- Closes the front end of a stacker fork that slides into wooden pallets.
- The fork is a rectangular tube, 80 mm wide and 40 mm high, with a 4 mm wall and 8 mm outer corner radii. Its end is cut square.
- The pallet's opening is 74 mm high and 415 mm wide, and nothing may stick out past the fork's sides.
- If a pallet stands wrong, the fork pushes against a block. The drive can press with 4 kN, all on one fork.
- Splinters and granules must stay out of the tube.
- 40 a year, painted together with the fork.

An open tube end would punch into a wooden block like a cutter. A flat plate spreads the push over 80 x 40 mm, which is 1.25 MPa on the wood.

I make it 4 mm thick, the same as the tube's wall, so both take the weld alike. The free field inside the tube is 72 x 32 mm. With the edges held, 1.25 MPa bends the plate with about 0.5 x 1.25 x 32² / 4² = 40 MPa.

The outline follows the tube with 8 mm corners, so nothing catches on the pallet's boards. A tapered nose isn't needed, since the opening leaves 34 mm of spare height. The plate is laser-cut from S235 and welded round its edge. The bead is then ground flush, or it would stick out past the fork's sides.

CAD program (OpenSCAD, mm):

```openscad
// Fork tip.

$fn = 96;

fork = [80, 40, 4];

module rectangle(width, height, radius) {
    offset(r = radius)
        square([width - 2 * radius, height - 2 * radius], center = true);
}

rotate([90, 0, 0])
    linear_extrude(height = fork[2])
        rectangle(fork[0], fork[1], 2 * fork[2]);
```
